- Closes the opening in a microwave head's floor through which the magnetron is changed, and catches drips from the two water joints above it.
- The opening is 148 × 140 mm in an 8 mm aluminium floor. Around it, on the same centre, are four 4.5 mm holes on a 156 mm square.
- There is 7.2 kV inside, so the hatch must not open from below. It may be released only from inside the head, under an interlocked cover.
- It carries a leak sensor with a 23 mm flat head and an M16 stem pointing down. The sensor needs 2 mm of water over the surface it sits on.
- The hatch leaves downward through a 180 mm square hole in the deck below. The head may be set 2 mm either way along one axis.
- Yearly need: 20.

Cover and drip tray are one plate here, milled from 8 mm aluminium, so the tray has no seam to leak. The pocket is 5 mm deep and leaves a 3 mm floor. At 152 × 144 mm it reaches 2 mm beyond the opening on every side, so water running down the opening's edge still lands in it. The sensor responds after about 152 × 144 × 2 = 44 cm³; the pocket holds about 109 cm³.

The four M4 threads are in the hatch, and the screws come down through the head's floor, so the hatch cannot be undone from below. They sit in the corners outside the pocket, where the plate keeps its full 8 mm for thread.

The outside is 172 mm square. That leaves 4 mm a side in the deck's hole, and still 2 mm when the head is set fully to one side. A 16.5 mm hole takes the sensor's stem.

The model, in CadQuery:

```python
"""Head hatch. Also the sump under the anode's water joints. Its screws are reached only with the interlocked cover off."""

import cadquery as cq

HATCH_OPENING = (148, 140)
HATCH = (172, 172)
HATCH_HOLES = (156, 156)
HATCH_T = 8
HATCH_SUMP = 5
HATCH_PROBE = (52, 20)
LEAK_PROBE_D = 16

sump = (
    cq.Workplane("XY", origin=(0, 0, HATCH_T - HATCH_SUMP))
    .rect(HATCH_OPENING[0] + 4, HATCH_OPENING[1] + 4)
    .extrude(HATCH_SUMP)
    .edges("|Z")
    .fillet(10)
)

hatch = (
    cq.Workplane("XY")
    .rect(*HATCH)
    .extrude(HATCH_T)
    .edges("|Z")
    .fillet(5)
    .cut(sump)
    .faces(">Z")
    .workplane(origin=(0, 0, HATCH_T))
    .rect(*HATCH_HOLES, forConstruction=True)
    .vertices()
    .hole(4)
    .faces(">Z")
    .workplane(origin=(0, 0, HATCH_T))
    .pushPoints([HATCH_PROBE])
    .hole(LEAK_PROBE_D + 0.5)
)

result = hatch
```
